The shaft takes engine power up into a drone's gearbox: 4.9 N m at 11,000 rpm. Heights are from its lower end.

- 0 to 11 mm: coupling hub, 12 mm bore, for a 4 × 4 × 10 key centred at 6.5 mm.
- 12 to 24 mm: collar held by a set screw, 12.1 mm bore.
- 24 to 30 and 53 to 65 mm: one and two ball bearings, 12 mm bore, 6 mm wide each. The top one's inner ring must be held from above.
- 47 to 52 mm: lip seal for a 12 mm shaft.
- 65 to 74 mm: housing floor with a 20 mm hole.
- 75 to 85 mm: a 43-tooth spur wheel, module 1.25, 20°, its axis 37.5 mm away, to be driven at 17:43.

The shaft can be fitted from above. The shop can't grind teeth. Five a year.

Seventeen teeth in module 1.25 have a root circle of only 18.1 mm. A separate pinion on a 12 mm shaft would keep about 1.2 mm of steel over its keyway, so teeth and shaft are one piece.

It is turned from 16MnCr5, hobbed and case-hardened to a fifth of the module. The flanks are polished, as grinding isn't available. The teeth run from 74.5 to 85.3 mm, a little past the wheel on both sides. Below them the shaft starts at 17 mm, under the root circle, and tapers to 14 mm, so the hob runs out freely.

From 0 to 65 mm it is ground to 12.006 mm for bearings, seal and coupling. A 14 mm shoulder at 65 mm stands on the top bearing's inner ring.

The pinion overhangs that bearing's centre by 18 mm. Tooth force is 490 N with its radial part, so 8.8 N m bends the 12 mm section: 52 MPa. The keyseat is 2.3 mm deep.

CAD program (build123d, mm):

```python
"""Input shaft."""

import math
from build123d import *

X = Vector(1, 0, 0)
Z = Vector(0, 0, 1)
BOTH = (1, -1)
CUT = Mode.SUBTRACT
COUPLING_Z = 400
COUPLING_LENGTH = 35
COUPLING_HUB = 11
STAGE_1 = (1.25, 17, 43)
LAY_GEAR_WIDTH = 10
BACKLASH = 0.08
KEY = 4
KEYSEAT = 2.3
SUMP_Z = 489
STAGE_1_Z = 499


def sin(angle):
    return math.sin(math.radians(angle))


def cos(angle):
    return math.cos(math.radians(angle))


def polar(r, angle, z=0):
    return Vector(r * cos(angle), r * sin(angle), z)


def outline(corners, radius=0, plane=Plane.XY):
    """A sketch through corners (x, y) or (x, y, own radius)."""
    with BuildSketch(plane) as sketch:
        Polygon(*[corner[:2] for corner in corners], align=None)
        for x, y, *own in corners:
            if r := (own or [radius])[0]:
                fillet(sketch.vertices().sort_by_distance((x, y, 0))[0], r)
    return sketch.sketch


def belted(circles, plane=Plane.XY):
    """A sketch of circles (x, y, radius) and the straight tangents from each to the next."""
    with BuildSketch(plane) as sketch:
        for x, y, r in circles:
            with Locations((x, y)):
                Circle(r)
        for (x0, y0, r0), (x1, y1, r1) in zip(circles, circles[1:]):
            way = math.degrees(math.atan2(y1 - y0, x1 - x0))
            side = math.degrees(math.acos((r0 - r1) / math.hypot(x1 - x0, y1 - y0)))
            touching = ((x0, y0, r0, -side), (x1, y1, r1, -side), (x1, y1, r1, side), (x0, y0, r0, side))
            Polygon(*[(x + r * cos(way + a), y + r * sin(way + a)) for x, y, r, a in touching], align=None)
    return sketch.sketch


def slot(a, b, width, plane=Plane.XY):
    return belted([(*a, width / 2), (*b, width / 2)], plane)


def level(z):
    return Plane.XY.offset(z)


def stepped(outer, bore=(), edge=0.3):
    """Corners (r, z) of a turned piece, its edges chamfered. Rows: (d, from, to) or, for a cone, (d, from, to, d at the end)."""
    sides = [[p for d, z0, z1, *end in rows for p in ((d / 2, z0), ((end or [d])[0] / 2, z1))] for rows in (outer, bore or [(0, outer[0][1], outer[-1][2])])]
    corners, chamfered = [Vector(p) for p in dict.fromkeys(sides[0] + sides[1][::-1])], []
    for before, here, after in zip(corners[-1:] + corners, corners, corners[1:] + corners[:1]):
        come, go = here - before, after - here
        size = min(edge, come.length / 3, go.length / 3)
        if here.X and size and come.normalized().cross(go.normalized()).Z > 0.999:
            chamfered += [here - come.normalized() * size, here + go.normalized() * size]
        else:
            chamfered.append(here)
    return [(round(p.X, 3), round(p.Y, 3)) for p in chamfered]


def half_section(corners):
    return outline(corners, plane=Plane.XZ)


def tooth_half_angle(module, teeth, r, backlash):
    """Half the angle, in radians, that a 20 degree involute tooth takes at radius r."""
    base = module * teeth / 2 * cos(20)
    involute = lambda angle: math.tan(angle) - angle
    return (math.pi / 2 - backlash / module) / teeth + involute(math.radians(20)) - involute(math.acos(min(base / r, 1)))


def spur_teeth(module, teeth, plane):
    """A spur gear's outline with one tooth on +x."""
    tip, root = module * (teeth / 2 + 1), module * (teeth / 2 - 1.25)
    radii = [root + module * (0.35 + 1.9 * k / 5) for k in range(6)]
    flank = [(r, math.degrees(tooth_half_angle(module, teeth, r, BACKLASH))) for r in radii]
    foot = min(flank[0][1] + math.degrees(0.3 * module / root), 170 / teeth)
    with BuildLine() as tooth:
        for side in BOTH:
            Spline(*[polar(r, side * half) for r, half in flank])
            RadiusArc(polar(root, side * foot), polar(radii[0], side * flank[0][1]), -side * 0.38 * module)
        ThreePointArc(polar(tip, -flank[-1][1]), polar(tip, 0), polar(tip, flank[-1][1]))
        ThreePointArc(polar(root, foot), polar(root, 180 / teeth), polar(root, 360 / teeth - foot))
    return plane * Face(Wire([edge.rotate(Axis.Z, 360 * k / teeth) for k in range(teeth) for edge in tooth.edges()]))


def cut_teeth(module, teeth, z0, z1):
    """Hobs the blank between two heights."""
    around = Wire.make_circle(module * teeth, level(z0))
    extrude(Face(around, [spur_teeth(module, teeth, level(z0)).outer_wire()]), z1 - z0, dir=Z, mode=CUT, clean=False)


COUPLING_KEY = 10
COUPLING_KEY_Z = 4.5


def tip_circle(module, teeth):
    return module * (teeth + 2)


INPUT_Z = COUPLING_Z + COUPLING_LENGTH - COUPLING_HUB
INPUT_KEY_Z = COUPLING_Z + COUPLING_LENGTH - COUPLING_KEY_Z - INPUT_Z
INPUT_TEETH = (STAGE_1_Z - 0.5 - INPUT_Z, STAGE_1_Z + LAY_GEAR_WIDTH + 0.3 - INPUT_Z)
INPUT_SEAT = 12.006
INPUT_SHAFT = stepped([(INPUT_SEAT, 0, SUMP_Z - INPUT_Z), (14, SUMP_Z - INPUT_Z, INPUT_TEETH[0] - 1.5), (14, INPUT_TEETH[0] - 1.5, INPUT_TEETH[0], 17), (tip_circle(*STAGE_1[:2]), *INPUT_TEETH)])


def keyseat(r, z, length):
    """For a parallel key 4 x 4 to DIN 6885, on +x; with a negative radius, on -x."""
    side = math.copysign(1, r)
    extrude(slot((0, z - (length - KEY) / 2), (0, z + (length - KEY) / 2), KEY, Plane.YZ.offset(r - side * KEYSEAT)), 3, dir=X * side, mode=CUT)


with BuildPart() as piece:
    revolve(half_section(INPUT_SHAFT), Axis.Z)
    cut_teeth(*STAGE_1[:2], *INPUT_TEETH)
    keyseat(6, INPUT_KEY_Z, COUPLING_KEY)

result = piece.part
```
